This part anchors the end of a measuring string on a gloved thumb. The thumb is 22.4 mm across over the knit, and its tip lies 31 mm beyond the end joint. That joint bends a further 50°, and the flesh folds on the palm's side, so stay at least 9 mm clear of it there. The string is 0.7 mm cord. It comes along the back of the thumb and ends in a stopper knot 3.4 mm across, which the owner ties with the glove on. Normal pull is under 1 N, toward the hand; a snag gives 23 N. It is glued to the knit and worn indoors. Make 100 a year, and keep it light.

A closed cap spreads the string's pull over the whole fingertip and gives glue a large area. It is PLA, printed standing on its rim. The room inside is a 22.4 mm bore that closes at 45° to a flat 7 mm across, so nothing inside needs supports.

The cap is 22 mm long with a 0.9 mm wall and a 1.2 mm end, rounded outside. On the palm's side a V is cut 8 mm deep into the rim, where the thumb folds.

The string's eyelet is on the back. Its 2 mm hole stops the 3.4 mm knot. The hole's centre is 1.8 mm off the wall, so the knot, 1.7 in radius, just clears the cap. At 23 N the eyelet's foot, 4.2 wide and 5.6 long, bends at 23 × 1.8 / 22 = 1.9 MPa, along the layers.

The model, in build123d:

```python
"""Thumb cap. Origin at the centre of the rim, 10 mm beyond the thumb's end joint; Z toward the tip, -X toward the thumb's back."""

from build123d import *

LOW = (Align.CENTER, Align.CENTER, Align.MIN)
PLAY = 0.2  # a side, by which the lead-in widens the bore at the rim
LEAD_IN = 0.4
CAPS = {"Thumb cap": (22.4, 22), "Finger cap": (19.6, 23.4), "Little cap": (18, 22)}  # bore, length
CAP_T, CAP_END, CAP_CROWN = 0.9, 1.2, 3.5
CAP_RELIEF = 8  # the rim is cut back on the palm's side, where the last joint folds
EYE_D = 2
EYE_R = 2.1
EYE_L = 5.6
CAP_EYE_H = 1.8


def cap_eye(size):
    return CAPS[size][0] / 2 + CAP_T + CAP_EYE_H


def fingertip(bore, length, less=0):
    """Half the outline of the room in a cap: a cylinder that closes at 45 degrees."""
    r, top = bore / 2 - less, length - CAP_END - less
    return [(0, 0), (r, 0), (r, top - r + CAP_CROWN), (CAP_CROWN, top), (0, top)]


def eyelet(foot, centre):
    """The outline of an eyelet on the -X side, from radius foot out to its hole at radius centre."""
    with BuildSketch() as eye:
        with Locations((-(foot + centre) / 2, 0)):
            Rectangle(centre - foot, 2 * EYE_R)
        with Locations((-centre, 0)):
            Circle(EYE_R)
            Circle(EYE_D / 2, mode=Mode.SUBTRACT)
    return eye.sketch


def make_cap(size):
    bore, length = CAPS[size]
    r = bore / 2 + CAP_T
    with BuildPart() as cap:
        Cylinder(r, length, align=LOW)
        fillet(cap.edges().sort_by(Axis.Z)[-1], r - CAP_CROWN)
        extrude(eyelet(bore / 2, cap_eye(size)), EYE_L)
        with BuildSketch(Plane.XZ):
            Polygon(*fingertip(bore, length), align=None)
        revolve(axis=Axis.Z, mode=Mode.SUBTRACT)
        Cone(bore / 2 + PLAY, bore / 2, LEAD_IN, align=LOW, mode=Mode.SUBTRACT)
        with BuildSketch(Plane.YZ):
            RegularPolygon(CAP_RELIEF, 4)
        extrude(amount=r, mode=Mode.SUBTRACT)
    return cap.part


result = [make_cap(size) for size in CAPS if size == 'Thumb cap'][0]
```
